Design the block that joins a robot's hub-motor wheel to its suspension. The wheel's axle does not turn.

Datum: the axle's axis at the tyre's mid-plane; "in" is toward the chassis.
- Axle: 20 mm diameter. A spacer on it bears on the block 36 mm in.
- A steel plate, 26 mm high, 38 wide and 6 thick, grips the axle's flats and must pass its torque to the block. Its outer face lies 52 mm in. An M10 end screw clamps the stack through a washer 30 mm across.
- Two link pins, 8.02 mm, pressed in fore and aft, 46 mm in: one 21 mm above the axis, one 19 below. The links' legs stand 41 mm apart.
- Damper eye, 12 mm wide and 15 across, on an 8 mm pin 68 mm in and 46 up.
- A 7 mm cable leaves the axle sideways, 44 mm in.
- Loads: 2.3 kN up at the tyre, 30 Nm about the axle.
- Road spray and salt. 800 a year.

Bores in two directions have to sit true to each other, and the block carries 2.3 kN, so I mill it from 6061 bar and ream the pin holes in one set-up. Anodising guards it against salt.

It is 40 mm wide, which leaves 0.5 mm to each link leg. In side view it is an upright slot shape of 10 mm radius round the two link pins, with a lug of 9 mm radius reaching up to the damper pin. The axle's bore leaves 5 mm of metal to the lower pin hole and 7 to the upper.

A groove 26.2 mm high and 4 deep runs straight across the back. The torque plate lies in it and stands 2 mm proud, so the end screw clamps the plate and not the block's edges. Its long sides pass the 30 Nm.

The lug is slotted 12.4 mm wide for the damper's eye; its pin hole is 7.98 mm for a press fit. An 8 mm slot, open to the wheel side, lets the cable out.

CAD program (CadQuery, mm):

```python
"""Carrier. Holds the axle between the wishbones; the groove in its back takes the torque plate.

The origin lies on the ground at the tyre's mid-plane, 125 mm below the axle's axis; x points out, away from the chassis, and z up.
"""

import math
import cadquery as cq

TYRE_R = 125
FIT = 0.02
AXLE_D = 20
TORQUE_PLATE = (26, 38, 6)
PLATE_SINK = 4
LEAD_WAY = 8
LEAD_SLOTS = [(-48, -27), (-13, 2)]
INNER_X, LINK, PIVOT_Z = -84, 38, (106, 146)
OUTER_X = INNER_X + LINK
WEB_Z = (198, 260)
PIN_D = 8
CARRIER_W, CARRIER_R, LUG_R, CLEVIS, CLEVIS_Z = 40, 10, 9, 12.4, 160
DAMPER_LOW = (-68, 171)

FRONT = cq.Plane.named("XZ")  # sketches on it read (x, z) and extrude toward the nose

PLATE_SEAT = OUTER_X - CARRIER_R + PLATE_SINK
PLATE_GROOVE = TORQUE_PLATE[0] + 0.2
CARRIER_PINS = [(OUTER_X, z) for z in PIVOT_Z]

lug_x, lug_z = DAMPER_LOW[0] - OUTER_X, DAMPER_LOW[1] - PIVOT_Z[1]
lug = (
    cq.Workplane(FRONT)
    .center(OUTER_X + lug_x / 2, PIVOT_Z[1] + lug_z / 2)
    .slot2D(math.hypot(lug_x, lug_z) + 2 * LUG_R, 2 * LUG_R, math.degrees(math.atan2(lug_z, lug_x)))
    .extrude(CARRIER_W / 2, both=True)
)

pins = (
    cq.Workplane(FRONT)
    .pushPoints(CARRIER_PINS)
    .circle(PIN_D / 2)
    .extrude(CARRIER_W, both=True)
)
damper_pin = (
    cq.Workplane(FRONT)
    .pushPoints([DAMPER_LOW])
    .circle((PIN_D - FIT) / 2)
    .extrude(CARRIER_W, both=True)
)

axle = cq.Workplane("YZ", origin=(INNER_X, 0, TYRE_R)).circle(AXLE_D / 2).extrude(-INNER_X)
plate_groove = (
    cq.Workplane("XY")
    .box(PLATE_SEAT - INNER_X, 2 * CARRIER_W, PLATE_GROOVE, centered=(False, True, True))
    .translate((INNER_X, 0, TYRE_R))
)
lead_way = (
    cq.Workplane("XY")
    .box(-LEAD_SLOTS[0][0], CARRIER_W, LEAD_WAY, centered=(False, False, True))
    .translate((LEAD_SLOTS[0][0], 0, TYRE_R))
)
clevis = (
    cq.Workplane("XY")
    .box(-INNER_X, CLEVIS, WEB_Z[0] - CLEVIS_Z, centered=(False, True, False))
    .translate((INNER_X, 0, CLEVIS_Z))
)

carrier = (
    cq.Workplane(FRONT)
    .center(OUTER_X, sum(PIVOT_Z) / 2)
    .slot2D(PIVOT_Z[1] - PIVOT_Z[0] + 2 * CARRIER_R, 2 * CARRIER_R, 90)
    .extrude(CARRIER_W / 2, both=True)
    .union(lug)
    .edges("|Y")
    .edges(cq.selectors.NearestToPointSelector((OUTER_X - CARRIER_R, 0, PIVOT_Z[1] - 2)))
    .fillet(7)
    .cut(pins)
    .cut(damper_pin)
    .cut(axle)
    .cut(plate_groove)
    .cut(lead_way)
    .cut(clevis)
)

result = carrier
```
